When a 1:5 buggy leans in a bend, this piece links the two rear wishbones and resists the difference between them. Take as datum the middle of the rear bulkheads' back face, at the piece's own height. Two clamps hold it there, 27 mm to each side, and let it turn; their grooves will be cut to suit. On each wishbone stands a link whose eye, 4.6 mm in bore and 2.4 mm thick, lies 57 mm ahead, 77 mm out and 6 mm lower. The hinge lugs between reach 46 mm out, and the bulkheads' outer sides lie 33.5 mm out. At rest the wishbones fall 14° toward the wheels; they swing from 27° down to 20° up, and their upper faces lie 14 mm under the middles of the eyes. With one wheel fully up and the other fully down, the eyes differ by 27 mm in height, and the piece should then press back with at least 10 N. It lives in grit and water. Yearly need: 600.

A single bent wire is the whole spring: the cross piece twists, and its two arms are the levers. I bend it from 2.5 mm spring steel with 6 mm radii, then phosphate and oil it against rust. The arms run forward 58 mm out, clear of the hinge lugs at 46 mm. Their ends turn outward, follow the wishbones' slope and pass 7 mm beyond the eyes, so they can slide as the arms swing.

The wishbones set the length of the ends. With a wheel fully up, a tip 13 mm beyond its eye would run 1.4 mm into the wishbone; at 7 mm it clears it by 2 mm. With the wheel hanging, the tip still stands 5 mm beyond the eye's middle.

The wire alone can't keep its place sideways: with both wheels hanging it could slide 13 mm before a bend meets its eye, but the other end would drop out after 6 mm. So I add two bought steel set collars of 2.5 mm bore and 7 mm outside diameter, one against each bulkhead's outer side, 33.5 mm out. The wire's middle runs 1.3 mm behind the bulkheads, so each collar laps 2.2 mm over that side. They are slipped on before the wire is bent, and screwed fast once it lies in its clamps.

The wire size follows from the force. Twist over the 116 mm cross piece gives 1.3 mm per newton between the ends, and bending brings that to about 2.1 mm. Not all of the 27 mm twists the bar: the eyes slide along the sloping ends, which takes up 3.5 mm, and the play in eyes and clamps takes about 1.5 mm. With the other 22 mm the bar presses with 22 / 2.1 = 10.5 N, just over the 10 N asked. The torque is then 10.5 x 58 = 0.61 N m, which means about 200 MPa of shear, low for spring steel.

CAD program (build123d, mm):

```python
"""Rear anti-roll bar, drawn in the car's axes: x runs rearward from the front axle, y to the right from the car's middle, z up from the ground.
The brief's datum lies at (612, 0, 99)."""

import math
from build123d import *

WHEELBASE = 570
X = Vector(1, 0, 0)
Y = Vector(0, 1, 0)
Z = Vector(0, 0, 1)


def polar(r, degrees, centre=(0, 0)):
    return centre[0] + r * math.cos(math.radians(degrees)), centre[1] + r * math.sin(math.radians(degrees))


def heading(a, b):
    return math.degrees(math.atan2(b[1] - a[1], b[0] - a[0]))


def rounded_path(points, radii, closed):
    """The straights and arcs through these corners."""
    edges, spans = [], []
    for k, (p, r) in enumerate(zip(points, radii)):
        if not r or not closed and k in (0, len(points) - 1):
            spans.append((p, None, p))
            continue
        a, b = (points[k - 1] - p).normalized(), (points[(k + 1) % len(points)] - p).normalized()
        half = math.radians(a.get_angle(b)) / 2
        spans.append((p + a * (r / math.tan(half)), p + (a + b).normalized() * (r / math.sin(half) - r), p + b * (r / math.tan(half))))
    for k, (start, middle, end) in enumerate(spans):
        if middle is not None:
            edges.append(Edge.make_three_point_arc(start, middle, end))
        following = spans[(k + 1) % len(spans)][0]
        if (closed or k < len(spans) - 1) and (following - end).length > 1e-6:
            edges.append(Edge.make_line(end, following))
    return Wire(edges)


def disc(a, b, d):
    return Face(Wire.make_circle(d / 2, Plane((a, b, 0))))


def seat(point, z=Z, x=None):
    """A place whose z axis points this way."""
    z = Vector(z).normalized()
    x = Vector(x) if x is not None else X if abs(z.X) < 0.9 else Y
    return Plane(Vector(point), x - z * x.dot(z), z).location


def bent(points, radius, d, wall=0):
    """Rod or tube bent through these corners."""
    points = [Vector(p) for p in points]
    section = disc(0, 0, d) - disc(0, 0, d - 2 * wall) if wall else disc(0, 0, d)
    return sweep(seat(points[0], points[1] - points[0]) * section, rounded_path(points, [radius] * len(points), False))


ARM_T = 11
REAR_LINK = (33, -25)
BAR_D = 2.5
LINK_HEIGHT = 14


def on_arm(pin, end, along, above=0):
    """A point of an arm, seen along its pin."""
    return polar(above, heading(pin, end) + 90, polar(along, heading(pin, end), pin))


def anti_roll_path(x, z, straight, pin, end, along, link_x, tip):
    """Across the car, along it to the links, and outward through their eyes."""
    eye, slope = on_arm(pin, end, along, ARM_T / 2 + LINK_HEIGHT), heading(pin, end)
    half = [(x, straight, z), (link_x, straight, eye[1] + (straight - eye[0]) * math.tan(math.radians(slope))), (link_x, *polar(tip, slope, eye))]
    return [(a, -b, c) for a, b, c in reversed(half)] + half


BAR_BEND_R = 6
REAR_ARM_X = WHEELBASE + 10
REAR_LOWER_PIN, REAR_OUTER_PIN = (40, 82), (154, 53)
REAR_BULKHEAD_TO = 612
REAR_BAR_Z = 99
REAR_BAR = anti_roll_path(REAR_BULKHEAD_TO + BAR_D / 2 + 0.05, REAR_BAR_Z, 58, REAR_LOWER_PIN, REAR_OUTER_PIN, REAR_LINK[0], REAR_ARM_X + REAR_LINK[1], 7)  # longer ends would meet a raised wishbone; two set collars, not drawn, hold the bar sideways
path = REAR_BAR
radius = BAR_BEND_R
d = BAR_D
wall = 0

with BuildPart() as wire:
    bent(path, radius, d, wall)

result = wire.part
```
